A hollow HDPE float needs its one opening closed for good. The hole goes through a 3.5 mm wall, in a flat 9 mm across on a round band of 46 mm radius. It is 5.5 mm in diameter, with a 90° countersink that opens to 6.7 mm.

The plug must end flush, because the band rolls against a tube. Nothing may fall into the float while it is being closed. Under 1.35 m of water the pressure outside is 0.013 MPa. The float lives in sun and chlorinated water and is never opened again. We need 30,000 a year, put in by hand.

Only a weld closes HDPE for good, since adhesives hardly stick to it. The plug is therefore HDPE too, injection moulded in a two-plate mould that parts at its flat top.

The stem is 5.44 mm in diameter, so it drops into the hole by hand. It ends 2.8 mm below the plug's top, within the 3.5 mm wall, and its tip is tapered to find the hole.

A small conical head, 6 mm across, sits in the countersink. It stops the plug from falling through, and water pressure only seats it harder: 0.013 × 29 mm² = 0.4 N. The head is smaller than the countersink's mouth, which leaves a narrow ring for melted plastic, so the weld can finish flush.

The model, in CadQuery:

```python
"""Float plug. It is welded flush into the blow hole in the float's band."""

import cadquery as cq

PLUG_D = 6.7
BLOW_HOLE_D = 5.5

stem, seat = BLOW_HOLE_D / 2 - 0.03, (PLUG_D - BLOW_HOLE_D) / 2
plug = (
    cq.Workplane("XZ")
    .polyline([
        (0, -2.8),
        (stem - 0.4, -2.8),
        (stem - 0.02, -2.4),
        (stem, -seat),
        (stem + seat - 0.3, -0.3),
        (stem + seat - 0.3, 0),
        (0, 0),
    ])
    .close()
    .revolve(360, (0, 0, 0), (0, 1, 0))
)

result = plug
```
